Two small check valves in each hydraulic motor let leakage oil out of the case into whichever port has the lower pressure, which makes 10,000 seats a year. Each goes into a reamed bore in the iron body, 9 mm in diameter and 9.5 mm deep, whose mouth is then covered by a flat steel plate; leakage arrives along that plate, through a channel 12 mm wide that crosses the mouth and takes up the first 1 mm of that depth. The way to the port leaves from the bore's bottom, as a 4 mm hole 2 mm off the bore's axis, so that the lifted ball cannot shut it. A loose 5 mm steel ball has to shut against 200 bar from the port side, lift about 1 mm, and never escape.

I make the seat a plug, 9.03 mm across, that is pressed in with 0.03 mm of grip. Port pressure pushes it toward the cover plate with 20 × 63.6 = 1.3 kN, but at 8.5 mm long it sits just under that plate, which backs it up.

A slot 2.5 mm wide and 1 mm deep across the outer end lets the oil in although the plate lies on it. From there a 3 mm hole leads to a 6 mm room for the ball. With the ball seated, 1 mm is left to the bore's bottom, so the bore itself is the stop and shuts the ball in.

The ball rests on the edge of the 3 mm hole. Free-cutting steel turns quickly at this number and is soft enough that a tap on the ball coins a tight seat, with no grinding. A taper at the inner end starts it straight.

The part in CadQuery (millimetres):

```python
"""Check seat."""

from math import radians, tan
import cadquery as cq

BLEED_W = 2.5
BLEED_H = 1
CHECK_BORE = 9
SEAT_D = CHECK_BORE + 0.03
SEAT_L = 8.5
SEAT_HOLE = 3
SEAT_Z = 3.9
BALL_ROOM = 6
ROOM_DEPTH = SEAT_L - SEAT_Z - (BALL_ROOM - SEAT_HOLE) / 2 / tan(radians(59))

outside = SEAT_D / 2
seat = (
    cq.Workplane("XZ")
    .polyline([
        (SEAT_HOLE / 2, 0),
        (outside - 0.2, 0),
        (outside, 0.2),
        (outside, SEAT_L - 1),
        (outside - 0.3, SEAT_L),
        (BALL_ROOM / 2, SEAT_L),
        (BALL_ROOM / 2, SEAT_L - ROOM_DEPTH),
        (SEAT_HOLE / 2, SEAT_Z),
    ])
    .close()
    .revolve(360, (0, 0), (0, 1))
)

# lets the oil in at the outer end, on which the cover plate lies
bleed = cq.Workplane("XY").box(SEAT_D + 1, BLEED_W, BLEED_H, centered=(True, True, False))

result = seat.cut(bleed)
```
